- Seals a small door in the rear wall of a rover, over its fuses, against rain and dust.
- Datum: the centre of the opening, which is 144 mm square with 15 mm corner radii.
- The door is a flat 3 mm plate, 180 mm square with 9 mm corner radii.
- Four hand-tightened M5 screws sit 81 mm from both centrelines. Each passes a metal spacer, 12 mm across and 2.1 mm long, that stops the door on the wall.
- The spacers must not drop out when the door is off.
- Opened often, by hand, in all weathers.
- 20 a year.

Thumb screws give little force, so the seal must be soft. Closed-cell foam of 3 mm closes to the spacers' 2.1 mm, a squeeze of 30 %, whatever the force on the screws.

The gasket is one unbroken frame, 18 mm wide, with the outline of the door and the inside of the opening. Joints in the corners would be the first places to leak.

The screw holes are 11.5 mm for 12 mm spacers. The foam grips each spacer, and it stays put when the door comes off. Some 3 mm of foam remains outside each hole, and the wide side faces the opening. The frame is glued to the wall. It is laser-cut from sheet, without a die.

CAD program (CadQuery, mm):

```python
"""Fuse door gasket."""

import cadquery as cq

FOAM_T = 3
SPACER_HOLE = 11.5
FUSE_OPENING = 144
FUSE_DOOR_LAP = 18


def corners(length, width, centre=(0, 0)):
    return [(centre[0] + a * length / 2, centre[1] + b * width / 2) for a, b in ((-1, -1), (1, -1), (1, 1), (-1, 1))]


FUSE_DOOR_SCREWS = corners(*[FUSE_OPENING + FUSE_DOOR_LAP] * 2)


def make_fuse_door_gasket():
    outer = FUSE_OPENING + 2 * FUSE_DOOR_LAP
    opening = (
        cq.Workplane("XY")
        .rect(FUSE_OPENING, FUSE_OPENING)
        .extrude(FOAM_T)
        .edges("|Z")
        .fillet(15)
    )
    screw_holes = cq.Workplane("XY").pushPoints(FUSE_DOOR_SCREWS).circle(SPACER_HOLE / 2).extrude(FOAM_T)
    return (
        cq.Workplane("XY")
        .rect(outer, outer)
        .extrude(FOAM_T)
        .edges("|Z")
        .fillet(9)
        .cut(opening)
        .cut(screw_holes)
    )


result = make_fuse_door_gasket()
```
